Background: the panel closes the back of a bench plasma generator and carries all its connections.

- Frame: window 240 x 122 mm in a flat wall of 277 x 159 mm. Eight M3 nuts, at the corners and mid-sides of a 252 x 134 mm rectangle; the welded frame may put them 0.4 mm off.
- Mains inlet, IEC C14: cut-out 27.5 x 32 mm, M3 screws 40 mm apart. The mains filter stands inside, 75 mm left of the middle as seen from outside.
- Fan: 92 mm square, bore 88.2 mm, M4 screws on 82.5 mm square.
- Torch lead: M25 fitting, 33 mm across, with the high-voltage post just inside near the middle.
- Air inlet: M16 bulkhead; the hoses run along the right side.
- Remote socket: M16, signal wires along the left side.
- One M4 earth screw.
- At least 4 mm of sheet must remain between any two openings.
- Indoors; 400 a year.

Six kinds of fitting must share one window, and each should sit near what it feeds. The panel is a flat 262 x 144 mm blank of 1.5 mm DC01, laser-cut, so the many openings need no tools. It laps the frame by 11 mm, and 4 mm holes for the M3 screws take up the frame's error.

Seen from outside, the mains inlet sits 95.5 mm left, close to its filter, with the remote socket below it. The fan is 25 mm left of the middle. The torch's fitting is 40 mm right, which keeps the high voltage away from the mains side and leaves 8 mm of sheet between its hole and the fan's. The narrowest web on the panel is 4.5 mm, between the mains cut-out and its screw holes. The air inlet is 105 mm right, where the hoses run, and the earth screw is below it.

Threaded fittings get 0.5 mm of play, part of which the powder coat takes up.

CAD program (CadQuery, mm):

```python
"""Rear panel."""

import cadquery as cq

SHEET = 1.5
CLEAR = {3: 3.4, 4: 4.5, 5: 5.5}
WIDE_CLEAR = {3: 4, 4: 5.3}  # over the nuts of the welded frame
PANEL_PLAY = 0.5  # round a threaded bush, as cut; the powder takes 0.2 of it
PANEL_H = 144
END_PANEL_W = 262
PANEL_R = 4
PANEL_SCREW_IN = 5
INLET_AT, REMOTE_AT, GLAND_AT, AIR_INLET_AT, EARTH_AT = (-95.5, 15), (-92, -35), (40, 15), (105, 43), (105, -35)
INLET_CUT = (27.5, 32)
INLET_SCREWS = 40
BULKHEAD_THREAD = 16
REMOTE_THREAD = 16
FITTING_THREAD = 25
REAR_FAN_PITCH, REAR_FAN_BORE = 82.5, 88.2
REAR_FAN_AT = (-25, 13)


def pair(across, middle=(0, 0)):
    return [(middle[0] + i * across / 2, middle[1]) for i in (-1, 1)]


def panel_screws(width):
    return [(i * (width / 2 - PANEL_SCREW_IN), j * (PANEL_H / 2 - PANEL_SCREW_IN)) for j in (-1, 0, 1) for i in (-1, 0, 1) if i or j]


def panel_blank(width):
    return (
        cq.Workplane("XY")
        .rect(width, PANEL_H)
        .extrude(SHEET)
        .edges("|Z")
        .fillet(PANEL_R)
        .faces(">Z")
        .workplane(origin=(0, 0, 0))
        .pushPoints(panel_screws(width))
        .hole(WIDE_CLEAR[3])
    )


inlet = cq.Workplane("XY").center(*INLET_AT).rect(*INLET_CUT).extrude(SHEET).edges("|Z").fillet(2)

panel = panel_blank(END_PANEL_W).cut(inlet)
panel = panel.pushPoints(pair(INLET_SCREWS, INLET_AT)).hole(CLEAR[3])
for place, bush in ((REMOTE_AT, REMOTE_THREAD), (GLAND_AT, FITTING_THREAD), (AIR_INLET_AT, BULKHEAD_THREAD)):
    panel = panel.pushPoints([place]).hole(bush + PANEL_PLAY)
panel = panel.pushPoints([EARTH_AT]).hole(CLEAR[4])
panel = (
    panel.center(*REAR_FAN_AT)
    .hole(REAR_FAN_BORE)
    .rarray(REAR_FAN_PITCH, REAR_FAN_PITCH, 2, 2)  # 92 mm fan
    .hole(CLEAR[4])
)

result = panel
```
